A scrubbing deck's actuator stands on a plate that can rise against springs. Two upright guides steer this plate. Design the guide; we need 400 a year.

Interfaces, measured up from the frame plate's top face:
- The frame plate is 5 mm thick. An M8 × 20 screw comes up through it.
- The moving plate carries a ball bushing for a 16 mm shaft, which spans 8 to 78 mm at rest.
- The plate rises by 40 mm, often in small strokes.
- At the end of that travel, a 20 mm sleeve standing on the guide must stop the bushing. An M8 × 90 screw holds the sleeve, which is 79 mm long with its flange.
- A spring with a 22 mm inside diameter surrounds the guide above the bushing.

The spring pulls up on the sleeve with up to 500 N. The air is damp.

Balls rolling over the same short stretch would dent a soft bar, so this is hardened and ground 16 mm shaft, hard chromed against the damp. It is bought as stock and sawn to length.

The length follows from the stop. The bushing's top is at 78 mm and rises by 40 mm, which alone would end the post at 118 mm. The sleeve on its end is wider than the shaft and meets the bushing there, but at 20 mm it would strike only the seal and the ball cage, not the steel shell round them, and damage both. So a steel washer of 17 × 30 × 3 mm lies on the bushing, under the spring, and takes the sleeve's stop to the shell. The post ends 3 mm higher for it, at 121 mm, and the travel stays 40 mm. The washer is asked of the moving plate's designer, one for each bushing; the spring and the sleeve keep their lengths and stand 3 mm higher.

Both ends are tapped M8 in the soft core. The lower hole is 19 mm deep for the 15 mm of screw that comes through the frame plate. The upper one is 15 mm deep for 11 mm of screw. The spring's 500 N on the ring of steel round the thread, 151 mm², is only 3 MPa, so the bushing alone decides the diameter.

A 1 mm chamfer at the top leads the bushing on without pushing out its balls.

The part in CadQuery (millimetres):

```python
"""Float post."""

import cadquery as cq

GUIDE_D = 16
DECK_FLOAT = 40
FLOAT_PLATE = (176, 60, 8)
LINEAR_BEARING = (64, 6)
STOP_WASHER_T = 3  # it lies on the bushing, under the spring, and takes the sleeve's stop to the steel shell

SPRING_SEAT = FLOAT_PLATE[2] + sum(LINEAR_BEARING) + STOP_WASHER_T
FLOAT_POST_L = SPRING_SEAT + DECK_FLOAT

post = (
    cq.Workplane("XY")
    .circle((GUIDE_D - 0.02) / 2)
    .extrude(FLOAT_POST_L)
    .faces(">Z")
    .edges()
    .chamfer(1)
    .faces("<Z")
    .workplane()
    .hole(8, 19)
    .faces(">Z")
    .workplane()
    .hole(8, 15)
)

result = post
```
